Needed 1,000 times a year, this is the rolling forearm of a welding robot, with x along the roll axis and the bend axis at x = 1,025 mm, along y. Behind, it bolts to a reducer face at x = 368 (spigot 128, sixteen M6 on a 142 mm circle, in four groups on the diagonals); in front it takes a reducer's carrier at y = +56 (64 mm pilot; six M6 into the carrier on radius 61, four M6 from it on radius 51), a trunnion at y = −43 (40 mm shank, four M4 on a 49 mm circle) and a bearing cartridge of 62 mm from x = 951 to 990, drawn back by two M8 cone screws, with a 25 mm shaft running through to it. The wrist swings ±125° between cheeks at y = −46 and +59, its front 62 mm from the bend axis up to y = +27 and at least 90 mm from there to y = +56; at peak, bending reaches 2,400 N·m at the back face (from the elbow drive's 3,200 N·m, with the load's centre 1,465 mm from that drive's axis) and torque 650 N·m, in spatter and dust.

The shaft needs a clear passage from end to end, so the piece is a tube cast round one long core. Sand-cast A356 keeps the overhung weight low.

Along most of its length the tube is about 96 to 104 mm across with walls of 8 to 9 mm. Its section modulus near the middle is about 47 cm³, so even the full 2,400 N·m gives 51 MPa, about a third of the 165 MPa at which A356 yields in the T6 temper.

At the back a flange 156 mm across runs into the tube over ribs. Its M6 screws grip 45 mm of metal, and a cutter that comes from the side clears the room for their heads. At the front the tube becomes a neck 84 mm wide, which passes between the cheeks and ends 43 mm beyond the bend axis. The 62 mm bore enters there, from a round seat 3 mm deep, so the cartridge slides in from the front. The M8 threads lie on the trunnion's side, one 45° above the level and one 45° below it. Tapped pads under the tube and beside the flange are left for the user.

The model, in CadQuery:

```python
"""Forearm."""

import math
import cadquery as cq

PITCH = {3: 0.5, 4: 0.7, 5: 0.8, 6: 1, 8: 1.25, 10: 1.5, 12: 1.75, 16: 2}
CLEAR = {3: 3.4, 4: 4.5, 5: 5.5, 6: 6.6, 8: 9, 10: 11, 12: 13.5, 16: 17.5}
SINK = {3: 6.5, 4: 8, 5: 10, 6: 11, 8: 15, 10: 18, 12: 20, 16: 26}


def sense(way):
    return -1 if way[0] == "-" else 1


def point(way, level, spot=(0, 0)):
    """A spot is (y, z) on faces square to X, (x, z) on faces square to Y and (x, y) on faces square to Z."""
    u, v = spot
    return cq.Vector(*{"X": (level, u, v), "Y": (u, level, v), "Z": (u, v, level)}[way[-1]])


def seated(way, level, spot=(0, 0)):
    """The place of a round piece whose own z looks that way."""
    return cq.Plane(point(way, level, spot), point(way, 0, (1, 0)), point(way, sense(way))).location


def polar(radius, angle, centre=(0, 0)):
    return centre[0] + radius * math.cos(math.radians(angle)), centre[1] + radius * math.sin(math.radians(angle))


def ring(diameter, count, start=0, centre=(0, 0)):
    return [polar(diameter / 2, start + 360 * k / count, centre) for k in range(count)]


def grid(us, vs):
    return [(u, v) for u in us for v in vs]


def shifted(spots, by):
    return [(u + by[0], v + by[1]) for u, v in spots]


class Cut:
    """A machined feature whose mouth lies at the level `at` and looks along `way`.
    face: a round flat at that level, under `depth` of stock.
    seat: a flat-bottomed recess. notch: the same behind a flange, cut from the side.
    fit: a finished seat with a lead-in.
    drill: a through hole. tap: drilled `deep` if blind, else through."""

    def __init__(self, kind, way, at, spots, d, depth, deep=0, pitch=0):
        self.kind, self.way, self.at, self.spots = kind, way, at, spots
        self.d, self.depth, self.deep, self.pitch = d, depth, deep, pitch


class Bolts:
    """Cap screws across the joint at the level `face`. Their heads look along `way`, `grip` above it, in counterbores `sink` deep."""

    def __init__(self, way, face, spots, m, length, grip, sink=0):
        self.way, self.face, self.spots = way, face, spots
        self.m, self.length, self.grip, self.sink = m, length, grip, sink

    def about(self, centre):
        return Bolts(self.way, self.face, shifted(self.spots, centre), self.m, self.length, self.grip, self.sink)

    def holes(self):
        head = self.face + sense(self.way) * self.grip
        bores = [Cut("seat", self.way, head + sense(self.way) * self.sink, self.spots, SINK[self.m], self.sink)] if self.sink else []
        return [*bores, Cut("drill", self.way, head, self.spots, CLEAR[self.m], self.grip)]

    def from_below(self):
        """The clearance holes, drilled from the joint's face."""
        return Cut("drill", "+-"[sense(self.way) > 0] + self.way[1], self.face, self.spots, CLEAR[self.m], self.grip)

    def threads(self, through=0):
        depth = through or math.ceil(self.length - self.grip + 1.5 * PITCH[self.m])
        return [Cut("tap", self.way, self.face, self.spots, self.m, depth, 0 if through else depth + math.ceil(2 * PITCH[self.m]))]


FOREARM = 1025
WRIST_AXIS = (FOREARM, 0)
CENTRE = [(0, 0)]
STOCK = 3
LEAD_IN = 0.5
SHIM = 0.5  # one to each mitre, outside its pressed bearings; picked at assembly, from 0.3 to 0.7, to set the pair's contact and backlash
R_OUTPUT = 368
FOREARM_ANGLES = [45 + 90 * k + a for k in range(4) for a in (-18, -6, 6, 18)]
FOREARM_BOLTS = Bolts("+X", R_OUTPUT, [polar(71, a) for a in FOREARM_ANGLES], 6, 55, 45, 12)
B_FACE = 56
TRUNNION_FACE = -43
NOSE_END = FOREARM + 40
MITRE_CARTRIDGE = (35, 74)
LOCK_LEVEL = 50
LOCK_TAP = Cut("tap", "-Z", -53, [(FOREARM - LOCK_LEVEL, 0)], 8, 23)
LOCK_TURNS = (-45, -135)
B_ANGLES = (64, 82, 100, 118)
B_FIXED_BOLTS = Bolts("-Y", B_FACE, [polar(61, a) for a in (-10, 10, *B_ANGLES)], 6, 20, 9, 8)
B_THROUGH_BOLTS = Bolts("+Y", B_FACE, [polar(51, -a) for a in B_ANGLES], 6, 50, 36, 6.5)  # behind the cheek, so driven through the carrier
TRUNNION_BOLTS = Bolts("-Y", TRUNNION_FACE, ring(49, 4, 45), 4, 40, 33, 8)
NOSE_PLUGS = [Cut("tap", way, sense(way) * 40, [WRIST_AXIS], 10, 10, pitch=1) for way in ("-Z", "+Z")]  # grease inlet and outlet of the forearm's mitres


def level(axis, at):
    return cq.Plane.named({"X": "YZ", "Y": "XZ", "Z": "XY"}[axis], point(axis, at).toTuple())


def outline(plane, corners):
    """A closed wire through corners (u, v) or (u, v, radius)."""
    path = []
    for i, (u, v, *radius) in enumerate(corners):
        corner = cq.Vector(u, v, 0)
        if radius and radius[0]:
            r = radius[0]
            back = (cq.Vector(*corners[i - 1][:2], 0) - corner).normalized()
            ahead = (cq.Vector(*corners[(i + 1) % len(corners)][:2], 0) - corner).normalized()
            half = back.getAngle(ahead) / 2
            reach = r / math.tan(half)
            middle = corner + (back + ahead).normalized() * (r / math.sin(half) - r)
            path.append((corner + back * reach, middle, corner + ahead * reach))
        else:
            path.append((corner,))
    wire = cq.Workplane(plane).moveTo(path[0][0].x, path[0][0].y)
    for i, (start, *arc) in enumerate(path):
        if i:
            wire = wire.lineTo(start.x, start.y)
        if arc:
            wire = wire.threePointArc(*[(p.x, p.y) for p in arc])
    return wire.close()


def oblong(u0, u1, v0, v1, radius=0):
    return [(u0, v0, radius), (u1, v0, radius), (u1, v1, radius), (u0, v1, radius)]


def pad(axis, start, end, corners, draft=0):
    """An outline extruded from one level to another; it narrows by the draft."""
    amount = start - end if axis == "Y" else end - start  # the XZ plane looks along -Y
    return outline(level(axis, start), corners).extrude(amount, taper=draft)


def turned(axis, profile, centre=(0, 0)):
    """A profile of corners (radius, level) or (radius, level, fillet), revolved about an axis through the spot centre."""
    origin, along, out = point(axis, 0, centre), point(axis, 1), point(axis, 0, (1, 0))
    return outline(cq.Plane(origin, out, out.cross(along)), profile).revolve(360, (0, 0), (0, 1))


def blend(body, foot, radius):
    """Joins a foot to the body and fillets the inside corners between them."""
    def between(edge):
        middle = cq.Vertex.makeVertex(*edge.positionAt(0.5).toTuple())
        return middle.distance(body.val()) < 0.01 and middle.distance(foot) < 0.01

    return body.union(foot).edges().filter(between).fillet(radius)


def cutter(cut):
    """The room that one hole of a cut takes, with its mouth on z = 0."""
    r, depth = cut.d / 2, cut.depth
    if cut.kind == "face":
        wall = [(r, depth + 1), (r, 0)]
    elif cut.kind == "fit":
        wall = [(r + LEAD_IN, 0), (r, -LEAD_IN), (r, -depth)]
    elif cut.kind in ("seat", "notch"):
        wall = [(r, 0), (r, -depth)]
    elif cut.deep:
        core = r - (cut.pitch or PITCH[cut.d]) / 2
        wall = [(r, 0), (r, -depth), (core, -depth), (core, -cut.deep), (0, -cut.deep - core * math.tan(math.radians(20)))]
    else:
        past = depth + (2 * (cut.pitch or PITCH[cut.d]) if cut.kind == "tap" else 0.5)
        wall = [(r, 0), (r, -past), (0, -past - r * math.tan(math.radians(20)))]
    return turned("Z", [(0, wall[0][1]), *wall, *([(0, wall[-1][1])] if wall[-1][0] else [])]).val()


def rooms(cut):
    hole = cutter(cut)
    return [hole.moved(seated(cut.way, cut.at, spot)) for spot in cut.spots]


FOREARM_PADS, PAD_HEIGHT = (632, 843), 57
NECK_ROWS = [(905, 44, 44, 43.5), (935, 42.5, 42.5, 36), (965, 42, 41, 20), (995, 42, 40, 14), (NOSE_END + STOCK, 42, 40, 14)]  # along, half width, half height, corner


def forearm_body():
    forearm = turned("X", [(0, R_OUTPUT - STOCK), (78, R_OUTPUT - STOCK), (78, 420, 2), (65, 422), (52, 540, 400), (49, 610, 400), (48, 865, 200), (40, 960), (0, 960)])
    forearm = forearm.union(cq.Solid.makeLoft([outline(level("X", x), oblong(-w, w, -h, h, r)).val() for x, w, h, r in NECK_ROWS]))
    forearm = forearm.union(turned("Y", [(0, 20), (38.5, 20), (39, 39.5), (71, 40, 3), (72, B_FACE + STOCK), (0, B_FACE + STOCK)], WRIST_AXIS))
    forearm = forearm.union(turned("Y", [(0, -30), (34, -30), (33, TRUNNION_FACE - STOCK), (0, TRUNNION_FACE - STOCK)], WRIST_AXIS))
    for side in (-1, 1):
        forearm = (
            forearm
            .union(pad("Z", 0, side * 30, [(905, 20), (905, 30), (965, 54, 20), (990, 54), (990, 20)], 6))  # gusset to the B flange
            .union(pad("Y", -6, 6, [(415, side * 40), (415, side * 77), (424, side * 76), (565, side * 48), (565, side * 40)]))
            .union(pad("Z", -9, 9, [(415, side * 40), (415, side * 76), (424, side * 75), (565, side * 48), (565, side * 40)]))
            .union(pad("Y", side * 70, side * 80, oblong(374, 412, -22, 22, 4), 10))
        )
    forearm = forearm.union(pad("Y", -30, -44, oblong(938, 982, -24, 24, 5), 10).faces("<Y").edges().fillet(1))  # zero mark pad
    forearm = forearm.cut(pad("X", 936, 984, [(-45, -3), (-42.8, 0, 0.5), (-45, 3)]))  # and its groove
    for x in FOREARM_PADS:
        foot = cq.Solid.makeLoft([outline(level("Z", z), oblong(x - a, x + a, -w, w, 4)).val() for z, a, w in ((-30, 44, 27), (-PAD_HEIGHT, 11, 26))])
        forearm = blend(forearm, foot, 5)
    return forearm


def forearm_room():
    bore = turned("X", [(0, 320), (54, 320), (54, 420), (43, 540), (41, 610), (40, 860), (34, 920), (27, 938), (27, NOSE_END + 45), (0, NOSE_END + 45)])
    return bore.union(turned("Y", [(0, 0), (25, 0), (28, 35), (28, 95), (0, 95)], WRIST_AXIS))


FOREARM_CUTS = [
    Cut("face", "-X", R_OUTPUT, CENTRE, 164, STOCK), Cut("fit", "-X", R_OUTPUT, CENTRE, 128, 4),
    FOREARM_BOLTS.from_below(), Cut("notch", "-X", R_OUTPUT + FOREARM_BOLTS.grip, [polar(85.5, a) for a in FOREARM_ANGLES], 40, 12),
    Cut("seat", "+X", NOSE_END + STOCK, CENTRE, 70, STOCK), Cut("fit", "+X", NOSE_END, CENTRE, 62, NOSE_END - FOREARM + MITRE_CARTRIDGE[1] + SHIM), *NOSE_PLUGS,
    Cut("face", "+Y", B_FACE, [WRIST_AXIS], 150, STOCK), Cut("fit", "+Y", B_FACE, [WRIST_AXIS], 64, 42), *B_FIXED_BOLTS.about(WRIST_AXIS).holes(), *B_THROUGH_BOLTS.about(WRIST_AXIS).threads(17),
    Cut("face", "-Y", TRUNNION_FACE, [WRIST_AXIS], 72, STOCK), Cut("fit", "+Y", -21, [WRIST_AXIS], 40, 26), *TRUNNION_BOLTS.about(WRIST_AXIS).threads(),
    Cut("tap", "-Z", -PAD_HEIGHT, grid(FOREARM_PADS, (-18, 18)), 6, 10, 13),
    *[Cut("tap", way, sense(way) * 80, spots, m, 8, 12) for way in ("-Y", "+Y") for m, spots in ((4, grid((384, 402), (-12, 12))), (8, [(393, 0)]))],
]
blank = forearm_body().cut(forearm_room())
cuts = [room for cut in FOREARM_CUTS for room in rooms(cut)]
slanted = [room.rotate(cq.Vector(0, 0, 0), cq.Vector(1, 0, 0), angle) for angle in LOCK_TURNS for room in rooms(LOCK_TAP)]

piece = cq.Workplane(obj=blank.val().cut(*cuts).clean())
for room in slanted:
    piece = piece.cut(cq.Workplane(obj=room))

result = piece
```
